Four bus wires run through the middle of each wrist joint, inside a motor shaft that spins at 3,100 rpm with an 11 mm bore. They need a liner that turns slowly with the joint's output and also carries the output encoder.

From the output face, z = 0: a flange holds the front end in a 9.5 mm bore up to z = 6.5. A ball bearing of 10 mm bore supports the rear at z = 81.8 to 85.8. The encoder's hub, about 10.02 mm bore, sits at 85.8 to 94.4, with an M2 set screw at 92.6. A circuit board with a 13 mm hole ends at 96.6, and the wires must not chafe on it. Each mouth gets a push-in grommet that leaves at most 5 mm for the wires. The encoder reads a magnetic ring. Quantity: 3,000 a year.

The bearing wants 10 mm and the spinning shaft leaves 11, so the tube is 10 mm outside with 0.5 mm of air all round. Over 75 mm between flange and bearing it must be straight and round: it is cut from drawn tube, turned at the ends and ground. Ground to 10.004 mm, it is a light press in the bearing and a close slide in the encoder hub.

Stainless 304 does not rust and hardly disturbs the magnetic ring. The bore is 6.2 mm, which leaves room for a grommet wall of 0.6 mm round the wires.

The front is turned down to 9.46 mm for bonding into the flange, with a step at 6.5 that sets the depth. A flat 0.3 mm deep takes the set screw, so its burr cannot jam the hub. The tube ends at 97.6, 1 mm above the board.

The part in build123d (millimetres):

```python
"""Small cable tube."""

from build123d import *

SLIP = 0.02  # off a pilot's radius
TAIL_PRESS = 0.002
LEAD = 0.3  # lead-in chamfer
SEAL_WIDTH = 4
CLIP_PLAY = 0.1
CLIP_LAND = 1.2
WAVE_WASHER, SPIGOT = 1, 2
STAR_LIFT = 5
STAR = 1.5
NUT = 4
LINING = 0.5
PRESSURE_RING = 0.8
READER = (10, 18, 3)
READER_GAP = 0.5
LOWER_SPACER, ENCODER_PLATE, UPPER_SPACER, BOARD = 14, 2, 10, 1.6
HUB_SCREW_HEIGHT = 4.1
TAIL_FLANGE = (0.75, 0.8)
TUBE_STEP = 0.25
TUBE_FLAT = (0.3, 3)


class Module:
    """The sizes of one joint module."""


def module(**sizes):
    """A module from its sizes, with the stations along its axis that follow from them."""
    s = Module()
    vars(s).update(sizes)
    s.branch_end = s.seat + s.recess
    s.nose = s.front - 2
    s.spline_back = s.flange + s.spline
    s.outer_front = s.spline_back + 1
    s.brim_front = s.outer_front + s.bearing_width
    s.brim_back = s.brim_front + s.brim
    s.shoulder = s.brim_back + s.front_plate
    s.cam_back = s.spline_back + 1
    s.front_bearing_at = s.shoulder - 1.5 - s.front_bearing[2]
    s.front_bearing_back = s.front_bearing_at + s.front_bearing[2]
    s.clip_groove = s.clip[0] + CLIP_PLAY
    s.seal_at = s.front_bearing_at - s.clip_groove - CLIP_LAND - SEAL_WIDTH
    s.tube_seat = s.flange - s.nose_seal[2] - 0.5
    s.stator_at = s.shoulder + 1.5
    s.stator_back = s.stator_at + s.stator_length
    s.rotor_at = s.stator_at + (s.stator_length - s.rotor_length) / 2
    s.sleeve_end = s.stator_back + 0.5 + SPIGOT
    s.rear_bearing_at = s.sleeve_end + WAVE_WASHER
    s.back = s.rear_bearing_at + s.rear_bearing[2]
    s.tail_r = s.rear_bearing[0] / 2
    s.star_at = s.back + STAR_LIFT
    s.pressure_at = s.star_at - LINING - PRESSURE_RING
    s.clutch_at = s.pressure_at - s.clutch[4]
    s.shaft_end = s.star_at + STAR + NUT
    s.plate_at = s.back + LOWER_SPACER
    s.plate_top = s.plate_at + ENCODER_PLATE
    s.plate_r = s.pin_r + 4.5
    s.tail_top = s.plate_top + TAIL_FLANGE[1]
    s.hub_at = s.plate_top + READER[2] + READER_GAP
    s.board_at = s.plate_top + UPPER_SPACER
    s.tube_end = s.board_at + BOARD + 1
    return s


SMALL = module(
    name="Small", centre=60, seat=42.5, recess=4.5, barrel_r=38.5, branch_r=37, blend=3, front=13.5, nose_r=36.2, barb=0.4, arch=22, rim=93,
    cap_top=117, cap_round=3, cap_wall=2, ring_at=9.5, standoff_r=30.5, standoff=40, cap_screw=10, board_r=34, spacer_r=28,
    lip_r=35, lip=5.5, neck_r=24.8, coupling=(10, 30.5, 3, 12), keyhole=6.8,
    lock=("ISO4762", 2, 4), lock_height=2.3,
    rib=2, rib_rings=(10, 21.5), boss=6.5, window=(15, 19), pocket_round=1.3,
    flange=10, spline=6, spline_r=25, flex_r=17.7, race_r=26.8, bearing_width=14, brim=2.5, gear_r=35,  # size 14 hat-type gear
    output_screws=(8, 22, 3, 20), gear_screws=(8, 32, 3, 25), cam_screws=(4, 9, 2, 8), rear_screws=(4, 31.5, 3, 12), cam_web=4,
    front_plate=3.5, hub_r=16, front_bearing=(20, 27, 4), rear_bearing=(15, 24, 5), tail_bearing=(10, 15, 4), abutment=10.7, clip=(1, 1.75, 0.4),
    seal=(22, 28), nose_seal=(14, 20, 3), spline_ring=(38, 0.6), brim_ring=(56, 1),
    pin=(3, 8, 10), spring=(0.3, 4.6, 6), spring_sink=0, spoke=2.2,
    stator_r=25, stator_length=22, rotor_r=14.5, rotor_bore=9, rotor_length=16, shaft_bore=5.5, lead_r=23,
    clutch=(17.3, 27.7, 0.4, 1, 0.7), clutch_free=1, lining=(17, 28), shim=(17, 24),
    web=3.5, wall_r=34.6, sleeve_r=28.2, spigot_r=23.5, rear_plate_r=34.7, pin_r=21, magnet_r=(12, 15), motor_socket_r=25.7, motor_socket_x=1,
    tube_r=5, tube_bore=3.1, tube_flange_r=15.8, tube_screw_r=12.5, bus_y=4.2, bus_in=12.5, bus_out=17, bridge=(19, 2),
    bus_power=(14.8, 6.5, 180), phases="WVU", power_pins={"+48V": 1, "GND": 2},
    ratio=101, rated=14, peak=34, speed=180,
)


def half_section(points):
    """Section of a round piece from (r, z) corners; a third number chamfers the corner, or rounds it if negative."""
    with BuildSketch(Plane.XZ) as sketch:
        Polygon(*[p[:2] for p in points], align=None)
        for r, z, size in (p for p in points if len(p) == 3):
            corner = sketch.vertices().sort_by_distance((r, z, 0))[0]
            if size > 0:
                chamfer(corner, size)
            else:
                fillet(corner, -size)
    return sketch.sketch


def cable_tube_section(s, stock=TAIL_PRESS):
    bore, seat, outer = s.tube_bore, s.tube_r - TUBE_STEP - SLIP, s.tube_r + stock
    return half_section([(bore, 0), (seat, 0, 0.2), (seat, s.tube_seat), (outer, s.tube_seat), (outer, s.tube_end, LEAD), (bore, s.tube_end)])


s = SMALL

deep, long = TUBE_FLAT
with BuildPart() as part:
    revolve(cable_tube_section(s), Axis.Z)
    with Locations((s.tube_r, 0, s.hub_at + HUB_SCREW_HEIGHT)):
        Box(2 * deep, 2 * s.tube_r, long, mode=Mode.SUBTRACT)

result = part.part
```
